Four pipes per furnace head, 480 a year, carry nitrogen from rubber hoses at the cool top down into hot shield boxes and come away with the boxes for cleaning. With heights from the underside of the shield and distances from the head's centre plane, each pipe enters a 4.8 mm hole in a box's roof at 29 mm, where the inside runs from a loose porous strip at 2.6 mm up to 8.2 mm, and rises at 45 mm through a rubber lip of 4.6 mm bore at about 218 mm into a hose of 4 mm bore that begins at 249.5 mm and needs 12 mm of pipe. A wall 35.5 to 37 mm from the plane comes down to 38 mm; the gas must not blow straight at the strip, the strip must not lift, and the wetted hose pulls off with about 17 N.

The hole below and the hose above lie 16 mm apart, with a wall between them, so the pipe has to step sideways under that wall. It is 316L tube, 4.76 x 0.7 mm, which stretches both the lip and the hose. Two 45° bends of 10 mm radius make the step and pass the wall's lower edge with 3.3 mm to spare. Both bends lie in one plane, so one piece serves all four corners.

The foot ends 0.4 mm above the porous strip and keeps it down. A 3.3 mm hole drilled through both walls just above lets the gas out sideways: 17 mm² against about 4 mm² under the foot, so most of it blows across the box.

Pulling off the hose bends the step with 17 N x 16 mm / 8.0 mm³ = 34 MPa. The thin wall also protects the rubber: with 300 K over 200 mm, it conducts 15 x 8.9e-6 x 300 / 0.2 = 0.2 W.

The model, in OpenSCAD:

```openscad
// Inner tube. Heights are from the underside of the shield; y = 0 lies 45 mm from the head's centre plane, and y grows away from it.

$fn = 96;

PURGE_D = 4.76;
PURGE_WALL = 0.7;
PURGE_R = 10;
TEE_HOLE = 3.3;
INNER_JOINT = 274.5;
JOINT_GAP = 26;
// the tubes keep the mesh down, and blow across the plenum
JOG = 16;
JOG_Z = 38;
TUBE_FOOT = 3;
BLEED_Z = 5.5;

BEND = 45;
BEND_STEPS = 12;
eps = 0.01;

y = -JOG;
tangent = PURGE_R * tan(BEND / 2);  // from a corner to the start of its bend

// Stations along the centre line: [y, z, lean from the vertical]
function stations(extra) = concat(
    [[y, TUBE_FOOT - extra, 0]],
    [for (i = [0 : BEND_STEPS])
        let (a = BEND * i / BEND_STEPS)
        [y + PURGE_R * (1 - cos(a)), JOG_Z - JOG - tangent + PURGE_R * sin(a), a]],
    [for (i = [0 : BEND_STEPS])
        let (a = BEND * (1 - i / BEND_STEPS))
        [-PURGE_R * (1 - cos(a)), JOG_Z + tangent - PURGE_R * sin(a), a]],
    [[0, INNER_JOINT - JOINT_GAP / 2 + extra, 0]]
);

// A round bar along the centre line, longer by extra at both ends
module bent_rod(d, extra = 0) {
    path = stations(extra);
    n = $fn;
    last = len(path) - 1;
    polyhedron(
        points = [
            for (s = path, j = [0 : n - 1])
                let (u = 360 * j / n, v = d / 2 * sin(u))
                [d / 2 * cos(u), s[0] + v * cos(s[2]), s[1] - v * sin(s[2])]
        ],
        faces = concat(
            [[for (j = [0 : n - 1]) j]],
            [for (i = [0 : last - 1], j = [0 : n - 1])
                let (k = (j + 1) % n)
                [i * n + j, (i + 1) * n + j, (i + 1) * n + k, i * n + k]],
            [[for (j = [n - 1 : -1 : 0]) last * n + j]]
        ),
        convexity = 6
    );
}

module bent_tube(d, wall) {
    difference() {
        bent_rod(d);
        bent_rod(d - 2 * wall, eps);
    }
}

difference() {
    bent_tube(PURGE_D, PURGE_WALL);
    translate([0, y, BLEED_Z])
        rotate([90, 0, 0])
            cylinder(d = TEE_HOLE, h = 2 * PURGE_D, center = true);
}
```
